The base beam of a desktop mill lies on the bench and guides a carriage 125 mm long over a 195 mm stroke. Behind the stroke come a 21 mm bracket and a column 40 mm deep, which stands on the beam's top, 40 mm above the bench. Measured from the middle of the underside, V wheels run at both sides 30 mm up, on faces 40 mm out; their slots are 90 degree Vs with a 9.2 mm mouth. A lead screw runs 31.5 mm up on the centre line, with a nut 34 wide and 12 thick. An end plate at each end takes M5 screws at (±10, 10), (±30, 10) and (±30, 30). Other pieces fix by M5 T-nuts on a 20 mm grid, needing a 6.2 mm throat and a slot 11 wide and 6.1 deep. One wheel may press up or down on its slot with about 180 N. Length is limited to 440 mm, and 400 are needed a year.

The same section has to guide wheels, hold T-nuts and house a screw along its whole length, so it is an extrusion: 6063-T6, clear anodised. It is a channel 80 wide and 40 high. The trough is 40 wide with its floor at 20, which leaves the nut 3 mm at each side and 5.5 mm below.

Stroke, carriage, bracket and column add up to 381 mm, and the beam is cut to 390.

Every slot has the same form, so wheels and T-nuts can use any of them. Hollows between the cores save metal where no screw goes. The six cores are extruded at 4.2 mm, the tapping size for M5, and need only a thread 14 mm deep at each end. All six hold the end plates. The sawn ends are milled square, because the end plates on them carry the screw's bearings.

CAD program (FreeCAD, mm):

```python
"""Long beam."""

import FreeCAD as App
import Part
from FreeCAD import Vector

PITCH = 20
BEAM_W, BEAM_H = 80, 40
CHANNEL_W, CHANNEL_FLOOR = 40, 20
PROFILE_R = 1.5
V_MOUTH, SLOT_THROAT, SLOT_LIP = 9.2, 6.2, 1.8
SLOT_W, SLOT_SHOULDER, SLOT_DEPTH = 11, 3.3, 6.1
CORE_D, CORE_THREAD = 4.2, 14
LONG_BEAM = 390
RAIL = 30  # the outer slots of a beam from its middle, and the wheel slots above its back
CORES = [(s * x, y) for s in (-1, 1) for x, y in ((10, 10), (RAIL, 10), (RAIL, RAIL))]
M5 = 5


def slot_points():
    """A V slot whose mouth lies on y = 0 and which goes in toward +y."""
    throat = (V_MOUTH - SLOT_THROAT) / 2
    half = [(V_MOUTH / 2, 0), (SLOT_THROAT / 2, throat), (SLOT_THROAT / 2, SLOT_LIP), (SLOT_W / 2, SLOT_LIP),
            (SLOT_W / 2, SLOT_SHOULDER), (SLOT_W / 2 - SLOT_DEPTH + SLOT_SHOULDER, SLOT_DEPTH)]
    return half + [(-x, y) for x, y in reversed(half)]


def cavity_points(corner=False):
    """The void between two cores that lie along x. At a corner of the channel, the web of the -x core runs on to the +y wall."""
    floor, wall = SLOT_W / 2 - SLOT_DEPTH + SLOT_SHOULDER, PITCH / 2 - SLOT_LIP
    quarter = [(SLOT_DEPTH, floor), (floor, SLOT_DEPTH), (floor, wall)]
    third = [(SLOT_DEPTH + floor - wall, wall), (SLOT_DEPTH, floor)] if corner else quarter[::-1]
    return quarter + [(-x, y) for x, y in third] + [(-x, -y) for x, y in quarter] + [(x, -y) for x, y in quarter[::-1]]


def prism(points, length):
    """A polygon extruded along z, centred on z = 0."""
    corners = [Vector(x, y, -length / 2) for x, y in points]
    return Part.Face(Part.makePolygon(corners + corners[:1])).extrude(Vector(0, 0, length))


def beam(length):
    """Channel profile 80 x 40, its back on y = 0."""
    half = prism([(0, 0), (BEAM_W / 2, 0), (BEAM_W / 2, BEAM_H), (CHANNEL_W / 2, BEAM_H), (CHANNEL_W / 2, CHANNEL_FLOOR), (0, CHANNEL_FLOOR)], length)
    corners = [e for e in half.Edges if e.Length > BEAM_W
               and (abs(e.CenterOfMass.y - BEAM_H) < 1e-6 or abs(e.CenterOfMass.x - BEAM_W / 2) < 1e-6)]
    half = half.makeFillet(PROFILE_R, corners)

    voids = []
    mouths = [(10, 0, 0), (RAIL, 0, 0), (BEAM_W / 2, 10, 90), (BEAM_W / 2, RAIL, 90), (RAIL, BEAM_H, 180), (CHANNEL_W / 2, RAIL, -90), (10, CHANNEL_FLOOR, 180)]
    for x, y, turn in mouths:
        slot = prism(slot_points(), length)
        slot.Placement = App.Placement(Vector(x, y, 0), App.Rotation(Vector(0, 0, 1), turn))
        voids.append(slot)
    voids.append(prism([(x, 10 + y) for x, y in cavity_points()], length))
    voids.append(prism([(PITCH - x, 10 + y) for x, y in cavity_points(True)[::-1]], length))
    voids.append(prism([(RAIL - y, PITCH + x) for x, y in cavity_points(True)], length))
    half = half.cut(voids)

    whole = half.fuse(half.mirror(Vector(0, 0, 0), Vector(1, 0, 0))).removeSplitter()
    return whole.cut([Part.makeCylinder(CORE_D / 2, length, Vector(x, y, -length / 2)) for x, y in CORES])


length = LONG_BEAM

part = beam(length)
for end in (-1, 1):
    z = end * (length - CORE_THREAD) / 2 - CORE_THREAD / 2
    part = part.cut([Part.makeCylinder(M5 / 2, CORE_THREAD, Vector(x, y, z)) for x, y in CORES])

result = part
Part.show(result)
```
